Sits on top of a suspension spring in a pallet truck and passes its force to a fixed post.
- Datum: top of the spring, 90 mm above the moving plate it stands on.
- Spring: 44 mm outside, 5 mm wire; 390 N at rest, about 550 N when the plate has risen 12 mm.
- Post: 19.85 mm diameter, reduced to an M16 thread from 12 mm below the datum upward. A nut 24 mm across flats bears down from above and sets the spring.
- The plate must be stopped after rising 12 mm. A bush flange, 30 mm across and 1.5 mm proud of the plate, surrounds the post there and may be struck.
- Four to a truck, 300 trucks a year.

The part has two jobs: seat the spring, and stop the plate. I combine them in one turned C45 piece, a flange with a long skirt.

The flange is 46 mm across and 6 mm thick, so it covers the 44 mm spring. Its 17 mm hole passes the M16 thread and gives the nut a seat.

The skirt hangs 76.5 mm down inside the spring. With the flange of the bush 1.5 mm above the plate, that leaves 90 − 76.5 − 1.5 = 12 mm before they meet. The stop is steel on a broad ring, and the spring never closes fully. Outside, the skirt is 31 mm, 1.5 mm clear of the coils all round, and keeps them upright. Inside, 20.5 mm slides over the post and centres the cap.

One compromise remains: screwing the nut down for more spring force also lowers the stop by the same amount.

CAD program (build123d, mm):

```python
"""Spring cap."""

from build123d import *

CLEAR = {3: 3.4, 4: 4.5, 5: 5.5, 6: 6.6, 8: 9, 10: 11, 16: 17}  # clearance holes
BUMP = 12
SPRING_OD = 44
SPRING_WIRE = 5
SPRING_L = 90
CAP_T = 6
PIN_D = 20
BUSH_FLANGE = 1.5


def turned(*corners):
    """A half section, (radius, z), ready to be revolved about z."""
    with BuildSketch(Plane.XZ) as sketch:
        Polygon(*corners, align=None)
    return sketch.sketch


bore, skirt, rim, end = PIN_D / 2 + 0.25, SPRING_OD / 2 - SPRING_WIRE - 1.5, SPRING_OD / 2 + 1, BUSH_FLANGE + BUMP - SPRING_L  # the skirt is the bump stop
with BuildPart() as cap:
    revolve(turned((bore, end), (skirt - 1, end), (skirt, end + 1), (skirt, 0), (rim, 0), (rim, CAP_T), (CLEAR[16] / 2, CAP_T), (CLEAR[16] / 2, 0), (bore, 0)), Axis.Z)

result = cap.part
```
